Each end of a 3D printer's hood is closed by a pair of see-through doors that open 180°, and this is the face frame that holds a door's 3 mm clear pane, 160 a year. From the hinge pin and the top of the beam below, two hinges each have two M5 screws 20 mm apart, 12.5 mm from the pin and centred at 99 and 508 mm; the pair meets at 564.5 mm, cladding below ends at 2 mm, and the roof frame's edge runs from 584 to 604 mm. A bow handle with M4 screws 260 mm apart opens the door, against a 30 N coded magnet whose M4 stud comes through the pane from inside, 549 mm from the pin and 570 mm up.

People look through this door, so the frame should be as narrow as its screws allow. I cut it from 3.04 mm 5052-H32 by laser, in one piece with its window, then tap and powder-coat it. The pane behind it stiffens the narrow bars.

The frame measures 560 x 601 mm. It stops 1.5 mm short of the middle, which leaves 3 mm between the two doors, and 2 mm above the cladding.

The borders are 19 mm at the hinges and 15 mm at the free edge and the foot. The top one is 41 mm, because it covers the edge of the roof frame and also holds the magnet. The magnet's stud screws into an M4 thread in the sheet itself, so no nut shows outside.

Hinge and handle screws also hold the pane. The lower free corner has neither, so a rivet goes there.

CAD program (CadQuery, mm):

```python
"""Hood door. x runs from the hinge pin to the free edge, y up from the floor; the top of the beam below is at y = 1744."""

import cadquery as cq

SKIN = 3.04
CLEAR = {3: 3.4, 4: 4.5, 5: 5.5, 6: 6.6, 8: 9}
RIVET_HOLE = 4.2
GRID = 20


def cells(count, grid):
    return [(k - (count - 1) / 2) * grid for k in range(count)]


DOOR_GAP = 3
WINDOW_RADIUS = 20
HOOD_DOOR = 563
HOOD_DOOR_Z = (1748, 2349)
HOOD_DOOR_WINDOW = (1763, 2308)
HOOD_HINGE_HOLE = 12.5
HOOD_HINGE_LEVELS = (1843, 2252)
HOOD_HANDLE_Z, HOOD_HANDLE_HOLES, HOOD_HANDLE_U = 2038, (-130, 130), HOOD_DOOR - 8
HOOD_RIVETS = [(HOOD_HANDLE_U, 1760)]
HOOD_SWITCH = (HOOD_DOOR - 14, 2314)


def oblong(us, vs, radius, t):
    """A flat piece between two corners, with rounded corners."""
    return (
        cq.Workplane("XY")
        .moveTo(us[0], vs[0])
        .lineTo(us[1], vs[0])
        .lineTo(us[1], vs[1])
        .lineTo(us[0], vs[1])
        .close()
        .extrude(t)
        .edges("|Z")
        .fillet(radius)
    )


def hinge_holes(u, levels, grid):
    return [(u, level + v) for level in levels for v in cells(2, grid)]


def hood_door_holes():
    hinges = hinge_holes(HOOD_HINGE_HOLE, HOOD_HINGE_LEVELS, GRID)
    return (RIVET_HOLE, HOOD_RIVETS), (CLEAR[5], hinges), (CLEAR[4], [(HOOD_HANDLE_U, HOOD_HANDLE_Z + v) for v in HOOD_HANDLE_HOLES])


window = oblong((22, HOOD_DOOR - 15), HOOD_DOOR_WINDOW, WINDOW_RADIUS, SKIN)

result = oblong((DOOR_GAP, HOOD_DOOR), HOOD_DOOR_Z, 2, SKIN).cut(window)
for d, points in (*hood_door_holes(), (4, [HOOD_SWITCH])):
    result = result.cut(cq.Workplane("XY").pushPoints(points).circle(d / 2).extrude(SKIN))
```
